This part joins a robot's arm to its shoulder shaft. Datum: z outward from the shaft's flange face, x toward the hand.

- Flange: 43 mm across, spigot 22 × 2 mm, four M4 threads on 33 mm at 45 degrees, a 4 mm dowel at x −16.5.
- Arm actuator: 57 mm across, 64 long, axis along y through x 63, z 38. Its mounting face lies at y −32, with a 40 mm pilot and four M3 threads on 50 mm. The arm turns 6 mm in front of that face.
- The arm's hollow ball, 58.5 mm in inner radius, is centred on the actuator. The part enters it at x 13 through a window 42 mm wide.
- A guard hangs underneath from screws at x 49 and 77, y 0.
- The shoulder's cover is keyed against turning by this part, in a pocket 36.4 mm wide that ends at x −38.2.
- Load: 28 N m peak about the shaft, and 17 N m peak about the actuator's axis.
- 200 a year.

Flange and actuator stand at right angles, so one bend joins them. I cut the part by laser from 5 mm 5052 and fold up a wall for the actuator.

The thickness is held from both sides. The arm turns 6 mm in front of the mounting face, so a 5 mm wall leaves 1 mm, and the actuator's screws are countersunk. At the bend the section is 50 × 5 mm. The peak of 28 N m twists it with 28,000 / (50 × 5² / 3) = 67 MPa in shear, below the sheet's shear yield of about 110.

The most loaded place is beside the flange, where the plate is 36 × 5 mm. The actuator's 17 N m bends it there across its thickness with 17,000 / (36 × 5² / 6) = 113 MPa, and the shaft's 28 N m across its width with 28,000 / (5 × 36² / 6) = 26. Together that is 139 MPa, below the sheet's yield of about 190.

Where the plate enters the ball it is 36 mm wide, 3 mm clear on each side of the window. Inside it widens to the wall, which is rounded to a 33 mm radius about the actuator. The other way it runs on as a 36 mm tongue to x −38, which keys the cover.

Spigot and dowel fix the arm's place; the four M4 screws only clamp.

The model, in build123d:

```python
"""Shoulder plate. Lies on the shaft's flange; its wall carries the abduction actuator, and its tongue keys the shoulder cover.
Z counts from the shoulder's seam with the chest, so the flange's face, z 0 in the brief, is at z 92 here."""

import math
from itertools import pairwise
from build123d import *

BALL_OUT, BALL_DOWN, BALL_R = 130, 63, 61  # the abduction axis, along and below the pitch axis
BRAKED_L = 64
ACTUATOR_PILOT = (40, 3)
ACTUATOR_PCD = 50
DOWEL = 4
SHAFT_FLANGE = (43, 8)
SHAFT_PCD = 33
SHAFT_SPIGOT = (22, 2)
PLATE_OUT, SHOULDER_PLATE_T = 92, 5  # the shoulder plate, from the shoulder seam
TONGUE = (-38, 36)
CLEAR = {3: 3.4, 4: 4.5, 5: 5.5, 6: 6.6, 8: 9, 10: 11}  # clearance holes
COUNTERSINK = {3: 6.8, 4: 9, 5: 11.3}
DOWN = (Align.CENTER, Align.CENTER, Align.MAX)
HERE = Location()


def circle_of(diameter, count=4, start=45):
    return [(diameter / 2 * math.cos(a), diameter / 2 * math.sin(a)) for a in (math.radians(start + 360 * k / count) for k in range(count))]


def spots(points, z=0, on=HERE):
    return [on * Pos(x, y, z) for x, y in points]


def drill(d, depth, places):
    """Holes that go down from each place."""
    with Locations(*places):
        Cylinder(d / 2, depth, align=DOWN, mode=Mode.SUBTRACT)


def countersink(d, depth, places):
    """Clearance holes for countersunk screws."""
    drill(CLEAR[d], depth, places)
    with Locations(*places):
        Cone(0, COUNTERSINK[d] / 2, COUNTERSINK[d] / 2, align=DOWN, mode=Mode.SUBTRACT)


def folded(corners, sheet):
    """The section of a folded sheet round its middle line; each bend's inside radius is one thickness."""
    ways = [(Vector(b) - Vector(a)).normalized() for a, b in pairwise(corners)]
    lefts = [Vector(-way.Y, way.X) for way in ways]
    mitres = [lefts[0], *((p + q) / (1 + p.dot(q)) for p, q in pairwise(lefts)), lefts[-1]]
    turns = [math.copysign(1, a.cross(b).Z) for a, b in pairwise(ways)]
    faces = [[Vector(corner) + mitre * (side * sheet / 2) for corner, mitre in zip(corners, mitres)] for side in (-1, 1)]
    with BuildSketch() as section:
        Polygon(*faces[0], *faces[1][::-1], align=None)
        for side, face in zip((-1, 1), faces):
            for corner, turn in zip(face[1:], turns):
                fillet(section.vertices().sort_by_distance(corner)[0], sheet * (1.5 - side * turn / 2))
    return section.sketch


PLATE_TOP = PLATE_OUT + SHOULDER_PLATE_T
ABDUCTION_SEAT = Plane((BALL_DOWN, -BRAKED_L / 2, BALL_OUT), x_dir=(1, 0, 0), z_dir=(0, -1, 0)).location
ABDUCTION_SCREWS = spots(circle_of(ACTUATOR_PCD), SHOULDER_PLATE_T, ABDUCTION_SEAT)
WALL_W, WALL_R = 50, 33  # the plate's wall: its width at the bend, and its radius round the actuator
SHOULDER_PLATE = [(SHAFT_FLANGE[0], PLATE_TOP - SHOULDER_PLATE_T / 2), *((-(BRAKED_L + SHOULDER_PLATE_T) / 2, z) for z in (PLATE_TOP - SHOULDER_PLATE_T / 2, BALL_OUT + WALL_R))]
GUARD_SCREWS = [(BALL_DOWN - 14, 0), (BALL_DOWN + 14, 0)]

(tip, neck), near, far, bend = TONGUE, BALL_DOWN - WALL_W / 2, BALL_DOWN + WALL_W / 2, SHOULDER_PLATE_T - BRAKED_L / 2
with BuildPart() as part:
    extrude(Plane.YZ.offset(tip) * folded(SHOULDER_PLATE, SHOULDER_PLATE_T), far - tip, dir=(1, 0, 0))
    with BuildSketch(Plane.XY.offset(PLATE_OUT)) as plan:
        Polygon((tip, neck / 2), (tip, -neck / 2), (near - 12, -neck / 2), (near, bend + 2), (near, -BALL_R), (far, -BALL_R), (far, neck / 2), align=None)
        fillet(plan.vertices().filter_by(lambda corner: corner.Y > bend + 3), 4)
        Circle(SHAFT_FLANGE[0] / 2 + 1)
    extrude(amount=PLATE_TOP + SHOULDER_PLATE_T + 2 - PLATE_OUT, mode=Mode.INTERSECT)
    with BuildSketch(Plane(ABDUCTION_SEAT)):
        Circle(WALL_R)
        foot = PLATE_TOP + SHOULDER_PLATE_T + 2 - BALL_OUT
        Polygon((-WALL_W / 2, foot), (WALL_W / 2, foot), (WALL_R - 2, foot / 3), (2 - WALL_R, foot / 3), align=None)
        split(bisect_by=Plane.XZ.offset(-foot), keep=Keep.BOTTOM)
    extrude(amount=SHOULDER_PLATE_T)
    drill(SHAFT_SPIGOT[0] + 0.3, SHOULDER_PLATE_T, [Pos(0, 0, PLATE_TOP)])
    drill(CLEAR[4], SHOULDER_PLATE_T, spots(circle_of(SHAFT_PCD), PLATE_TOP))
    drill(DOWEL + 0.1, SHOULDER_PLATE_T, [Pos(-SHAFT_PCD / 2, 0, PLATE_TOP)])
    drill(CLEAR[3], SHOULDER_PLATE_T, spots(GUARD_SCREWS, PLATE_TOP))
    drill(ACTUATOR_PILOT[0] + 0.3, SHOULDER_PLATE_T, [ABDUCTION_SEAT * Pos(0, 0, SHOULDER_PLATE_T)])
    countersink(3, SHOULDER_PLATE_T, ABDUCTION_SCREWS)

result = part.part
```
